As a toggle press closes, its crosshead is thrust forward with up to 4.2 kN, and a bronze gib 4 mm thick and 51 mm wide takes this; design the piece that backs the gib and carries the thrust into two side plates, 10 mm thick and 52 mm apart. Taken from the ram pin's axis with the dies shut, where the thrust acts, the gib's flat back lies 23 mm forward and reaches from 7.5 mm below to 28.5 mm above, with two M4 threads 21.5 mm above and 8 mm to each side of the middle; a 10 mm cover bar crosses the gap 36 mm forward and 3 mm below. The plates may be bored from inside only, the gib is fitted and screwed on from the front after the frame is closed, its back being filed to set 0.03 mm of play, and 300 presses are built a year.

The thrust has to reach the plates without any slip, because the gib's play is only 0.03 mm. Four hardened 8 mm dowels carry it, two a side, in holes reamed right through the bridge. They are pressed into the bridge, which keeps them from sliding inward, and end blind in the plates, so the closed frame traps bridge and dowels, and no screws are needed.

The dowels sit 11.5 and 31.5 mm above the ram pin, clear of the cover bar. The thrust acts below them, so the lower ones work hardest: 1.05 + 2.1 x 21.5 / 20 = 3.3 kN each, or 66 N/mm² in shear.

The bridge is 16 mm thick and 43.5 mm high. A 13.5 mm chamfer along its lower front edge passes the cover bar with 1.7 mm to spare. Two 4.5 mm holes take the gib's screws from the front.

C45 is milled all round and blackened. The dowel holes are reamed in the set-up that cuts the gib's face, which keeps that face true to the plates.

The model, in OpenSCAD:

```openscad
// Guide bridge. Dowelled between the plates, it backs the gib with its face y = 0; y runs rearward, and the ram pin's axis with the dies shut lies at y = 23, z = 371.5.

$fn = 96;

eps = 0.01;

CLEAR_M4 = 4.5;
GAP = 52;
GUIDE_DOWEL_D = 8;
GIB_SCREWS = [[-8, 393], [8, 393]];  // x, z
BRIDGE_T = 16;
BRIDGE_Z = [367.5, 411];
BRIDGE_CHAMFER = 13.5;  // the chamfer clears the cover bar
BRIDGE_DOWELS = [for (z = [383, 403]) [-BRIDGE_T / 2, z]];  // y, z

foot = BRIDGE_Z[0];
top = BRIDGE_Z[1];

module profile() {
    polygon([
        [0, foot],
        [0, top],
        [-BRIDGE_T, top],
        [-BRIDGE_T, foot + BRIDGE_CHAMFER],
        [BRIDGE_CHAMFER - BRIDGE_T, foot]
    ]);
}

module bridge() {
    difference() {
        rotate([90, 0, 90])
            linear_extrude(height = GAP, center = true)
                profile();

        for (p = BRIDGE_DOWELS)
            translate([0, p[0], p[1]])
                rotate([0, 90, 0])
                    cylinder(d = GUIDE_DOWEL_D, h = GAP + 2 * eps, center = true);

        for (p = GIB_SCREWS)
            translate([p[0], eps, p[1]])
                rotate([90, 0, 0])
                    cylinder(d = CLEAR_M4, h = BRIDGE_T + 2 * eps);
    }
}

bridge();
```
